- A grip on the sloping side of a grab's hood, for a gloved hand or a steadying rope while the grab hangs from the ship's crane.
- It is fixed to a 10 mm steel plate that slopes at 56° to the horizontal and is 666 wide. Datum: middle of the plate's lower edge; the grip's feet are 165 up the slope.
- Nothing may stand out beyond the lower edge in plan. At the feet that leaves 110 mm square to the plate.
- Rope pull: 2 kN, in any direction, at the middle.
- Seawater, knocks, no loose parts. Make four a year.

A rope must slide along without catching, so the grip is a bow of round bar with no edges: 20 mm S355, bent at red heat with two bends of 35 mm radius, welded at its feet and painted with the hood. Bent cold, its outside would stretch by 10 / 35 = 29%, more than the 22% that S355 is sure to bear.

The feet are 330 apart, which takes two gloved hands or a hand beside a rope. The bar's middle stands 58 off the plate, so 48 mm are free underneath for a glove. Its outside is at 68, well within the 110 that keeps it inside the hood's outline.

For strength, take the bar as held at both ends: 2,000 N × 330 / 8 = 82.5 N m. A 20 mm bar has a section modulus of 785 mm³, so it sees 105 MPa. A pull across the bow also twists its feet and gives about 117 MPa there if they hold quite firm. But the legs twist a little, which loads the middle more, at most as if the bar's ends were free to turn: 2,000 N × 330 / 4 = 165 N m, or 210 MPa. That is 61% of the 345 at which S355 yields in this thickness, so the bar holds. Tube would save little here and could rust from inside.

The part in CadQuery (millimetres):

```python
"""Handle. The origin is on the plate's outside, midway between the feet: 165 up the slope from the middle of the plate's lower edge.
X runs down the slope, Y along the lower edge, Z square off the plate."""

import cadquery as cq

HANDLE_D = 20
HANDLE_L = 330
HANDLE_H = 58
HANDLE_R = 35

path = (
    cq.Workplane("YZ")
    .moveTo(-HANDLE_L / 2, 0)
    .lineTo(-HANDLE_L / 2, HANDLE_H - HANDLE_R)
    .tangentArcPoint((-HANDLE_L / 2 + HANDLE_R, HANDLE_H), relative=False)
    .lineTo(HANDLE_L / 2 - HANDLE_R, HANDLE_H)
    .tangentArcPoint((HANDLE_L / 2, HANDLE_H - HANDLE_R), relative=False)
    .lineTo(HANDLE_L / 2, 0)
)

result = (
    cq.Workplane("XY", origin=(0, -HANDLE_L / 2, 0))
    .circle(HANDLE_D / 2)
    .sweep(path)
)
```
